Design the soft face of a webcam's folding clip. The clip's tip presses on the back of a monitor with up to 5 N, at angles up to 80°, and must neither slip nor scratch.

Heights are from the clip's underside, lengths from its tripod axis.

- The bed for the face is flat at 3.2 mm and ends 18.2 mm behind the axis. In front it turns down through a 1.2 mm radius at 14.9 mm and ends at a height of 1.3 mm. Behind the tip, which is solid for 1.8 mm, it is cored out between ribs, in open cells up to about 12 mm wide.
- The bed is 46 mm wide at the axis; its sides follow the clip's bowed outline.
- The plastic rim beside it is 3.7 mm high round the tip, where its nose reaches 15.4 mm.
- When folded, the clip lies under a flat surface at 4.2 mm, which steps down to 4.05 mm from 9.4 mm in front of the axis. A rubber lip stands 15.9 mm in front of the axis.
- A metal bush 8 mm across comes up through the bed on the axis, to 4.0 mm.
- Indoor use, 200,000 a year.

Contact moves round the tip as the clip opens, so a flat die-cut sheet would leave the nose bare. The face is moulded in EPDM and wraps round the tip, down to the end of the bed. It is glued to the bed's edges and ribs.

It is 0.8 mm thick throughout. Its top then lies at 4.0 mm, level with the bush. Folded, it clears the surface above by 0.2 mm, and the lower front part of that surface by 0.05 mm. Rubber this thin is moulded to about ±0.1 mm, so a thick face touches that front part; the folded tip then stays about 0.06 mm lower, which does no harm. At the tip it stands 0.3 mm proud of the rim, above and in front, so rubber meets the monitor first. The nose reaches 15.7 mm and stays 0.2 mm clear of the lip.

Outside, the tip is rounded to 2 mm, which follows the bed's 1.2 mm radius at constant thickness and gives the same contact at every angle. The outline is 0.2 mm smaller than the bed at each side, and ends at 17.9 mm, 0.3 mm short of the bed's end. Rubber of this size is moulded to about ±0.25 mm, so with no play at the rear, or only 0.08 mm at each side, a large pad would bulge or stand off the nose. The hole's distance from the nose varies by about ±0.2 mm and its width by as much, which together take up to 0.3 mm at one side of the bush. An 8.1 mm hole would leave only 0.05 mm there, so the bush too could make the pad bulge or hold it off the nose. The hole is therefore 8.6 mm, which leaves 0.3 mm all round.

CAD program (FreeCAD, mm):

```python
"""Leaf pad. Rubber face of the leaf; it wraps round the tip, which presses on a monitor's back.

The origin is on the tripod axis, 0.2 below the clip's underside; z points up and the tip toward -y.
"""

import math
import FreeCAD as App
import Part
from FreeCAD import Vector

FAR = 40  # beyond every piece
BASE = (24.2, 23.15, 90, 13)  # outline from which the insets are taken: half width, half depth, radius of the sides, radius of the corners
RIM_Z = 4.4
LEAF_TOP, LEAF_TIP, TIP_ROUND = 4.2, -15.7, 2.0
GRIP_T = 0.8
GRIP_INSET = 1.42  # leaves 0.2 to the bed's edge at each side
GRIP_REAR = 17.9  # the pad's end, 0.3 short of the bed's
GRIP_NOSE_Z = 1.5
TRIPOD_Y = 0
INSERT_D = 8


def pillow_arcs(size, inset=0.0):
    """A square with bowed sides and round corners, as eight tangent arcs of three points."""
    a, b, side, corner = (v - inset for v in size)
    c1, c2 = Vector(a - side, 0, 0), Vector(0, b - side, 0)
    along = (c2 - c1).normalize()
    centre = (c1 + c2) * 0.5 + Vector(-along.y, along.x, 0) * math.sqrt((side - corner) ** 2 - (c2 - c1).Length ** 2 / 4)
    s, t = (centre + (centre - c).normalize() * corner for c in (c1, c2))
    k = centre + ((s + t) * 0.5 - centre).normalize() * corner
    half = [
        (Vector(s.x, -s.y, 0), Vector(a, 0, 0), s),
        (s, k, t),
        (t, Vector(0, b, 0), Vector(-t.x, t.y, 0)),
        [Vector(-p.x, p.y, 0) for p in (t, k, s)],
    ]
    return half + [[p * -1 for p in arc] for arc in half]


def pillow(size, inset=0.0):
    return Part.Face(Part.Wire([Part.Arc(*arc).toShape() for arc in pillow_arcs(size, inset)]))


def side_profile():
    """The pad's section (y, z), bent round the tip."""
    def at(y, z):
        return Vector(-FAR, y, z)

    def tip_arc(radius):
        y, z = LEAF_TIP + TIP_ROUND, LEAF_TOP - TIP_ROUND
        d = radius * math.sqrt(0.5)
        return at(y - radius, z), at(y - d, z + d), at(y, z + radius)

    inner = tip_arc(TIP_ROUND - GRIP_T)
    outer = tip_arc(TIP_ROUND)
    nose_in = at(LEAF_TIP + GRIP_T, GRIP_NOSE_Z)
    nose_out = at(LEAF_TIP, GRIP_NOSE_Z)
    rear_low = at(GRIP_REAR, GRIP_Z)
    rear_top = at(GRIP_REAR, LEAF_TOP)
    edges = [
        Part.LineSegment(nose_out, nose_in),
        Part.LineSegment(nose_in, inner[0]),
        Part.Arc(*inner),
        Part.LineSegment(inner[2], rear_low),
        Part.LineSegment(rear_low, rear_top),
        Part.LineSegment(rear_top, outer[2]),
        Part.Arc(outer[2], outer[1], outer[0]),
        Part.LineSegment(outer[0], nose_out),
    ]
    return Part.Face(Part.Wire([e.toShape() for e in edges]))


GRIP_Z = LEAF_TOP - GRIP_T

pad = side_profile().extrude(Vector(2 * FAR, 0, 0))
pad = pad.common(pillow(BASE, GRIP_INSET).extrude(Vector(0, 0, RIM_Z + 1)))
pad = pad.cut(Part.makeCylinder((INSERT_D + 0.6) / 2, RIM_Z, Vector(0, TRIPOD_Y, 0)))  # 0.3 clear of the bush all round

result = pad
Part.show(result)
```
